- Base of the slide that carries a welder's cantilever beam. Datum: carriage centre on the rail face; x to the rear, y up.
- Two welded, unmachined pads, 7 off the rail face, each with three M8 threads: x = -460 and 290, y = 0 and ±48. They may lie out of true.
- Two 15 mm rails at y = ±70, x = -260 to 200, M4 every 60.
- Drive housing from x = -222: M5 at -200 and -164, y = ±25; 6 mm dowels at -210 and -164. End wall: M5 at 221, y = ±52.
- Also two limit switches, a junction box with its leads, and three cable clips.
- Push buttons reach in to x = -445, 24 behind the rail face.
- The beam twists it with 300 N m; keep that under 0.0015 rad.
- 60 a year.

Twist decides the thickness. A 190 wide aluminium plate held 750 apart turns by TL/4GJ at mid-span: about 0.005 rad if 20 thick, 0.0006 if 40. I take 40 mm 6061 precision plate, 790 long.

Both ends are stepped to 20, over 95 at the front and 45 at the rear. That shortens the bolts and clears the push buttons. The thin ends bring the twist to about 0.0011 rad, to be measured.

Since the pads can't be trusted, the six bolt places are threaded M16 x 1.5 for hollow levelling screws, with the M8 bolts passing through them. The plate is set true without bending it.

One milling set-up cuts both rail seats, 15.1 wide and 2 deep, so their sides are parallel. The 0.1 play could still put the rails 0.2 out of parallel, so each is pressed against the lower side of its seat while its screws are tightened. The housing's dowels are pressed in; its screws come from behind, with sunk heads.

CAD program (CadQuery, mm):

```python
"""Cross base."""

import cadquery as cq

PITCH = {3: 0.5, 4: 0.7}
TAP_DRILL = {3: 2.5, 4: 3.3}
CLEAR = {5: 5.5}
SINK_D = {5: 10}
DOWEL_TIGHT = 5.98
DEPTH = 800
TUBE = 50
HALF = TUBE / 2
FRAME_YS = (HALF, DEPTH - HALF)
SLIDE_W = 190
GAUGE = 70
RAIL_W = 15
RAIL_PITCH = 60
RAIL_END = 20
RAIL_SEAT = 2
RAIL_SEAT_W = RAIL_W + 0.1
CARRIAGE_L = 150
NUT_HOUSING_L = 32
NUT_X = (CARRIAGE_L - NUT_HOUSING_L) / 2
DRIVE_L = 70
CAP_T = 5
BUFFER_T = 10
END_T = 12
END_SCREW_Y = 52
BASE_GRIP = 8
LIMIT_Y = 43
LIMIT_PITCH = 23
LEAD_HOLE_D = 17
LIMIT_LEAD = 5
JUNCTION_X = 14
CROSS_Y = 485
PAD_HOLES = (-48, 0, 48)
LEVELLER_D = 16
CROSS_STEP_LS, CROSS_STEP_T = (95, 45), 20  # the cross base is stepped for its bolts, and to clear the buttons
CLIP_HOLE_Y = 14
LEAD_CLIP_XS, LEAD_CLIP_Y, HARNESS_CLIP_X = (160, -250), -75, 250

# its x runs along the machine's Y axis
TRAVEL = (-180, 120)
BASE = (-480, 310)
BASE_T = 40
END_X = 215
RAIL_X, RAIL_L = -260, 460
MOTOR_X = TRAVEL[0] + NUT_X - NUT_HOUSING_L / 2 - BUFFER_T - CAP_T - DRIVE_L

RAIL_HOLES = [RAIL_END + RAIL_PITCH * k for k in range((RAIL_L - 2 * RAIL_END) // RAIL_PITCH + 1)]
RAIL_SCREWS = [(RAIL_X + x, y) for y in (-GAUGE, GAUGE) for x in RAIL_HOLES]
DRIVE_SCREWS = [(MOTOR_X + x, y) for x in (22, 58) for y in (-25, 25)]
DRIVE_DOWELS = [(MOTOR_X + x, 0) for x in (12, 58)]
BASE_SCREWS = DRIVE_SCREWS + [(END_X + END_T / 2, y) for y in (-END_SCREW_Y, END_SCREW_Y)]
LIMIT_REACH = CARRIAGE_L / 2 - LIMIT_LEAD
LIMIT_SWITCHES = [(TRAVEL[0] - LIMIT_REACH, -LIMIT_Y), (TRAVEL[1] + LIMIT_REACH, LIMIT_Y)]
LIMIT_SCREWS = [(x + dx, y) for x, y in LIMIT_SWITCHES for dx in (-LIMIT_PITCH / 2, LIMIT_PITCH / 2)]
LEAD_HOLES = [(MOTOR_X + JUNCTION_X, y) for y in (-LIMIT_Y, LIMIT_Y)]
JUNCTION_SCREWS = [(MOTOR_X + JUNCTION_X + x, 52) for x in (-37, 37)]
CROSS_BOLTS = [(y - CROSS_Y, z) for y in FRAME_YS for z in PAD_HOLES]
CLIP_SCREWS = [(x, LEAD_CLIP_Y + CLIP_HOLE_Y) for x in LEAD_CLIP_XS] + [(HARNESS_CLIP_X - CLIP_HOLE_Y, 0)]

UP, DOWN = 1, -1


def drilled(points, d, depth, z=0, way=DOWN):
    """Drillings that start at height z and run up or down."""
    return cq.Workplane("XY", origin=(0, 0, z)).pushPoints(points).circle(d / 2).extrude(way * depth)


def tapped(points, d, depth, z=0, way=DOWN):
    """A blind thread, drilled three pitches deeper."""
    thread = drilled(points, d, depth, z, way)
    return thread.union(drilled(points, TAP_DRILL[d], depth + 3 * PITCH[d], z, way))


def block(xs, ys, zs):
    size = (xs[1] - xs[0], ys[1] - ys[0], zs[1] - zs[0])
    return cq.Workplane("XY").box(*size, centered=False).translate((xs[0], ys[0], zs[0]))


def both(size):
    return -size / 2, size / 2


body = block(BASE, both(SLIDE_W), (-BASE_T, 0))
for y in (-GAUGE, GAUGE):
    body = body.cut(block(BASE, [y + dy for dy in both(RAIL_SEAT_W)], (-RAIL_SEAT, 0)))

body = (
    body
    .cut(tapped(RAIL_SCREWS, 4, 8, z=-RAIL_SEAT))
    .cut(tapped(LIMIT_SCREWS, 3, 8))
    .cut(drilled(DRIVE_DOWELS, DOWEL_TIGHT, BASE_T))
    .cut(drilled(LEAD_HOLES, LEAD_HOLE_D, BASE_T))
    .cut(drilled(BASE_SCREWS, CLEAR[5], BASE_T))
    .cut(drilled(BASE_SCREWS, SINK_D[5], BASE_T - BASE_GRIP, -BASE_T, UP))
    .cut(tapped(JUNCTION_SCREWS, 4, 9, -BASE_T, UP))
)

for xs in ((BASE[0], BASE[0] + CROSS_STEP_LS[0]), (BASE[1] - CROSS_STEP_LS[1], BASE[1])):
    body = body.cut(block(xs, both(SLIDE_W), (-BASE_T, CROSS_STEP_T - BASE_T)))

result = (
    body
    .cut(drilled(CROSS_BOLTS, LEVELLER_D, BASE_T))
    .cut(tapped(CLIP_SCREWS, 4, 10, -BASE_T, UP))
)
```
